Wet hydrogen at 0.6 bar and about 65 °C enters and leaves a fuel cell stack through its 8 mm thick aluminium end plate, and must not touch the metal. Each port needs a lining that takes an M5 fitting with a 10 mm long stud from outside and gives a flat seat to an O-ring, 11 mm across, at the plate's inner face. There an insulating sheet with an 11.6 mm hole lies against the plate, and the nearest tie rod hole, 6.2 mm wide, is 13 mm to the side and 8.5 mm further up; the lining must not turn when the fitting is tightened. Yearly need: 800.

PPSU stands hot, wet gas and holds a thread, and 800 small pieces a year are milled sooner than a mould is paid for.

The inner end is a flange 2 mm thick with an oblong outline of 18 × 13 mm. Its long sides lock it in a matching pocket, so it can't turn with the fitting. It is wider than the insulating sheet's 11.6 mm hole, so the sheet traps it in the plate. The O-ring seals on its face, with 1 mm to spare on the narrow sides. The oblong lies crosswise and keeps nearly 4 mm of metal to the tie rod's hole.

A 10 mm shank passes through the plate and stands 3 mm proud. That makes the M5 bore 11 mm long, enough for the whole stud, and the fitting seals on plastic, clear of the aluminium.

The model, in CadQuery:

```python
"""Port insert. Its flange takes the O-ring, and can't turn in the end plate; the fitting screws into its other end."""

import cadquery as cq

END_T = 8
PORT_D = 5
PORT_FLANGE = (18, 13)
PORT_FLANGE_T = 2
PORT_SHANK = 10
PORT_PROUD = 3

result = (
    cq.Workplane("XY")
    .slot2D(*PORT_FLANGE)
    .extrude(PORT_FLANGE_T)
    .faces(">Z")
    .workplane()
    .circle(PORT_SHANK / 2)
    .extrude(END_T + PORT_PROUD - PORT_FLANGE_T)
    .faces(">Z")
    .workplane()
    .hole(PORT_D)
)
```
